The lower eye of a suspension damper needs an anchor on the 5 mm floor plate of an indoor robot. The eye turns on a shoulder screw with a 20 mm shoulder and a 9.5 mm long M5 thread; its axis is level, runs across the robot, and lies 10 mm above the plate. The damper's middle is 10 mm from the anchor's side face. It pushes or pulls with at most 80 N, 27° from the vertical. A sheet wall stands 10.5 mm behind the pin; the space ahead is free for 40 mm. The left and right dampers call for the screw from opposite sides. With two on each robot, 4,000 are needed a year.

At 80 N a plain block will do. I saw 34 mm lengths from 12 × 20 mm mild steel bar, drill and tap them in a jig and zinc plate them.

The cross hole is tapped M5 right through the 12 mm width, so the shoulder screw can enter from either side and one part serves left and right. The width also holds the screw's whole 9.5 mm thread.

The block ends 7 mm behind the pin, which leaves 3.5 mm to the wall. It runs 27 mm forward, where two M5 threads, 10 and 21 mm from the pin, take screws from below the floor.

The damper pulls 16 mm to the side of those screws. Its 71 N upward share tips the block about its far edge: 71 × 22/6 = 260 N, shared by two M5 screws, which is little for them.

The part in CadQuery (millimetres):

```python
"""Damper foot. Its origin is under the pin, which goes in from either side."""

import cadquery as cq

FLOOR_TOP = 36
DAMPER_LOW = (102, 46)
DAMPER_PIN = (6, 20, 5, 9.5)  # ISO 7379
DAMPER_FOOT, DAMPER_FOOT_HEEL, DAMPER_FOOT_SCREWS, DAMPER_FOOT_THREAD = (12, 34, 20), 7, (-10, -21), 10  # heel and screws from the pin

width, length, height = DAMPER_FOOT
foot = (
    cq.Workplane("XY")
    .center(0, DAMPER_FOOT_HEEL - length / 2)
    .box(width, length, height, centered=(True, True, False))
)
pin_hole = (
    cq.Workplane("YZ", origin=(-width / 2, 0, DAMPER_LOW[1] - FLOOR_TOP))
    .circle(DAMPER_PIN[2] / 2)
    .extrude(width)
)
screw_holes = (
    cq.Workplane("XY")
    .pushPoints([(0, y) for y in DAMPER_FOOT_SCREWS])
    .circle(5 / 2)
    .extrude(DAMPER_FOOT_THREAD)
)

result = foot.cut(pin_hole).cut(screw_holes)
```
